Two of these guide a 31 mm cable conduit along the lower arm of a robot, 800 a year in all. Each sits on two M8 threads 54 mm apart across the arm and carries a conduit clamp with a 68 × 28 mm foot and two M5 screws 56 mm apart. The clamp's centre is 58 mm from the midpoint of the M8 threads, and the conduit runs through it on the line between the two, 20° off the arm's length; on the other side there must be a place for two cable ties. The moving conduit may pull with 200 N in any direction.

Everything lies in one plane, so a flat plate does it without a bend. I cut it by laser from 6 mm S235, tap the clamp's M5 threads straight into it, 7.5 turns deep, and powder-coat it black.

The tail for the clamp turns off at 20°, so that the conduit passes straight through and isn't kinked at the clamp's edge. It is 74 mm wide, 3 mm more than the clamp's foot on each side. A 200 N pull away from the arm bends the plate with 200 × 58 = 11,600 N·mm. Across the M8 holes, where about 61 × 6 mm of steel remains, that is 32 MPa.

On the other side a 36 mm tongue runs out to 84 mm. Two pairs of notches, 4 mm deep, keep the ties from sliding along it. The same piece serves at both places on the arm, turned half round at the second.

CAD program (CadQuery, mm):

```python
"""Arm bracket."""

import math
import cadquery as cq

THICK = 6
CLEARANCE = 9  # M8
THREAD = 5  # M5, at its major diameter


def polar(radius, angle, centre=(0, 0)):
    return (centre[0] + radius * math.cos(math.radians(angle)), centre[1] + radius * math.sin(math.radians(angle)))


CLAMP_PITCH = 56
CLAMP_SCREWS_APART = 54
TAIL_ANGLE, TAIL_CLAMP = 200, 58

TAIL = polar(TAIL_CLAMP, TAIL_ANGLE)
TAIL_END = polar(100, TAIL_ANGLE)
TIE_NOTCHES = [p for x in (40, 68) for p in ((x, -18), (x, -14), (x + 6, -14), (x + 6, -18))]

# Corners (x, y), or (x, y, radius) where they are round
CORNERS = [
    polar(37, TAIL_ANGLE + 90, TAIL_END) + (4,),
    (0, -40, 20),
    (16, -38, 6),
    (16, -18, 3),
    *TIE_NOTCHES,
    (84, -18, 3),
    (84, 18, 3),
    *[(x, -y) for x, y in TIE_NOTCHES[::-1]],
    (16, 18, 3),
    (16, 38, 6),
    (-8, 40, 20),
    polar(37, TAIL_ANGLE - 90, TAIL_END) + (4,),
]

# The flat as the laser or the die cuts it
piece = cq.Workplane("XY").polyline([corner[:2] for corner in CORNERS]).close().extrude(THICK)
for x, y, radius in [corner for corner in CORNERS if len(corner) == 3]:
    piece = piece.edges(cq.selectors.NearestToPointSelector((x, y, THICK / 2))).fillet(radius)

# Clamp screws and the tapped holes in the tail
result = (
    piece.faces(">Z")
    .workplane(origin=(0, 0, THICK))
    .pushPoints([(0, k * CLAMP_SCREWS_APART / 2) for k in (1, -1)])
    .hole(CLEARANCE)
    .faces(">Z")
    .workplane(origin=(0, 0, THICK))
    .pushPoints([polar(k * CLAMP_PITCH / 2, TAIL_ANGLE + 90, TAIL) for k in (1, -1)])
    .hole(THREAD)
)
```
